Halfway along a sideboard's base, one leg at the front and one at the rear hold up the middle. Each joins three rails. In mm, from the middle of the leg's outer face at the top:

- Two long rails arrive from left and right, with shoulders 40 apart.
- A cross rail arrives from behind, with its shoulder 42 from the outer face.
- All three rails are 35 high and flush with the leg's top. Their tenons are 18 long, 7.9 thick and 27.9 high, flush at the top. The long rails' tenons are centred 14 behind the outer face, the cross rail's on the leg's middle.
- The foot ends 148 down, on a nailed glide of 16 diameter.
- 700 N acts downwards.
- It should look slim from the front.
- Yearly number: 600.

Three tenons meet in a 40 × 42 mm section, so the mortises are joined into one T-shaped slot, 8 mm wide, 28 mm deep and open at the top. A router cuts it in two straight passes, with no inner corners to square up. The long rails' tenons leave 4 mm between their ends, and the cross rail's tenon stops 6 mm behind them. In front of the slot 10 mm of wood remains.

The leg is acacia with upright grain. Seen from the front it tapers on both sides, from 40 mm to 18 mm at the foot, which is just enough for the 16 mm glide. From front to rear it stays 42 mm deep. The taper starts 35 mm down, below the slot.

At the foot, 700 N on the glide's 201 mm² is 3.5 MPa along the grain, which acacia bears easily, so the slim end isn't the limit.

The part in FreeCAD (millimetres):

```python
"""Centre leg."""

import FreeCAD as App
import Part
from FreeCAD import Vector

HEIGHT = 800
BOARD = 22
DOOR_H = 598
GAP = 3
OPEN_H = DOOR_H + 2 * GAP
CEILING = HEIGHT - BOARD
FLOOR = CEILING - OPEN_H
LEG = 42
CENTRE_LEG = 40
CENTRE_FOOT = 18
GLIDE = 4
BASE_Z = FLOOR - BOARD
LEG_H = BASE_Z - GLIDE
APRON_H, APRON_T, REVEAL = 35, 22, 3
APRON_IN = REVEAL + APRON_T / 2
TENON_T = 8
TENON_H = 28
CENTRE_SIDE = [(CENTRE_FOOT / 2, -LEG_H), (CENTRE_LEG / 2, -APRON_H), (CENTRE_LEG / 2, 0)]

outline = CENTRE_SIDE + [(-x, z) for x, z in CENTRE_SIDE[::-1]]
points = [Vector(x, 0, z) for x, z in outline]
leg = Part.Face(Part.makePolygon(points + points[:1])).extrude(Vector(0, LEG, 0))

slots = Part.makeBox(
    CENTRE_LEG, TENON_T, TENON_H, Vector(-CENTRE_LEG / 2, APRON_IN - TENON_T / 2, -TENON_H)
).fuse(Part.makeBox(TENON_T, LEG, TENON_H, Vector(-TENON_T / 2, APRON_IN, -TENON_H)))

result = leg.cut(slots).removeSplitter()
Part.show(result)
```
